A fitter opens the back of a servo motor every few years to change a cell, and the motor must be as tight afterwards as before. Design the lid, 3,000 a year.

Datum: the motor's rear face.

- The cover's bore is 77 mm, and four ribs in it give a seat 6 mm below the datum. The mouth tapers from 78.2 mm.
- M3 threads in the ribs, on a 66 circle at 50°, 135°, 225° and 310°.
- Under each cap screw, whose head is 5.5 x 3, goes a bonded seal of 6.35 x 1.2.
- An O-ring of 1.5 mm cord, 74 mm inside, is already used elsewhere in the motor.
- Nothing may stand behind the datum.
- A circuit board lies 13.4 mm below the datum.
- IP65, hosed down.

Sealing on the rim rather than on the face means the screws need not press a large gasket flat. The lid is a plain disc, 76.96 x 6 mm, turned from 6061 bar and parted off, so it needs no die.

Its groove, 2 wide and 1.2 deep, squeezes the cord by a fifth, and the cover's tapered mouth closes the ring as the lid goes in. The screw holes open into the motor, so each has a counterbore of 6.8 mm for its bonded seal. At 4.2 mm deep the counterbore takes seal and head exactly flush, with 1.8 mm left under them.

A lid held by an O-ring is hard to get out, and there is no edge to grip. An M4 thread in the centre takes a screw to pull it by. The thread is only 3.2 mm deep, and its hole stops about 1 mm short of the inner face, so it opens no new way in for water.

The model, in CadQuery:

```python
"""End lid. z = 0 is its inner face, on the ribs; Z runs to the rear, and the datum is at z = 6."""

import math
import cadquery as cq

PLAY = 0.04  # spigots
LEAD = 0.5  # lead-in chamfer
BREAK = 0.2  # broken edge
PITCH = {2.5: 0.45, 3: 0.5, 4: 0.7, 5: 0.8}  # ISO metric coarse
SHORT_DRILL = 1.6  # pitches of drilled hole under a thread that must stay blind in a thin wall
GLAND_W = 2
GLAND_DEPTH = 1.2
TAIL_D = 77
RIB_CLOCKS = (50, 135, 225, 310)  # of the cover's ribs and the lid's screws; uneven, so that the lid fits one way only
LID_T, LID_GLAND, LID_PCD, LID_HOLE, LID_CBORE, LID_CBORE_DEPTH = 6, 1.5, 66, 3.2, 6.8, 4.2
PULL_THREAD = 3.2


def tan(degrees):
    return math.tan(math.radians(degrees))


def polar(r, degrees):
    return r * math.cos(math.radians(degrees)), r * math.sin(math.radians(degrees))


def turned(outline):
    """A round piece, from the (diameter, z) points of its half section."""
    points = [(d / 2, z) for d, z in outline]
    return cq.Workplane("XZ").polyline(points).close().revolve(360, (0, 0, 0), (0, 1, 0))


def drilled(d, depth):
    """Outline of a drilled hole's end, with the drill's point."""
    return [(d, depth), (0, depth + d / 2 / tan(70))]


def drill_depth(m, thread, spare=3):
    return thread + spare * PITCH[m]


def tapped(m, thread, spare=3):
    """A blind tapped hole, down from z = 0."""
    core = m - PITCH[m]
    outline = [(0, 0), (m, 0), (m, thread), (core, thread), *drilled(core, drill_depth(m, thread, spare))]
    return turned([(d, -z) for d, z in outline])


REAR_GLAND_D = TAIL_D - 2 * GLAND_DEPTH
LID_RIM = [(TAIL_D - 2 * LEAD, 0), (TAIL_D - PLAY, LEAD), (TAIL_D - PLAY, LID_T - BREAK), (TAIL_D - PLAY - 2 * BREAK, LID_T)]

gland = cq.Workplane("XY", origin=(0, 0, LID_GLAND)).circle(TAIL_D / 2).circle(REAR_GLAND_D / 2).extrude(GLAND_W)

result = (
    turned([(0, 0), *LID_RIM, (0, LID_T)])
    .cut(gland)
    .faces(">Z")
    .workplane(origin=(0, 0, LID_T))
    .pushPoints([polar(LID_PCD / 2, a) for a in RIB_CLOCKS])
    .cboreHole(LID_HOLE, LID_CBORE, LID_CBORE_DEPTH)
    .cut(tapped(4, PULL_THREAD, SHORT_DRILL).translate((0, 0, LID_T)))  # takes a screw to pull the lid by
)
```
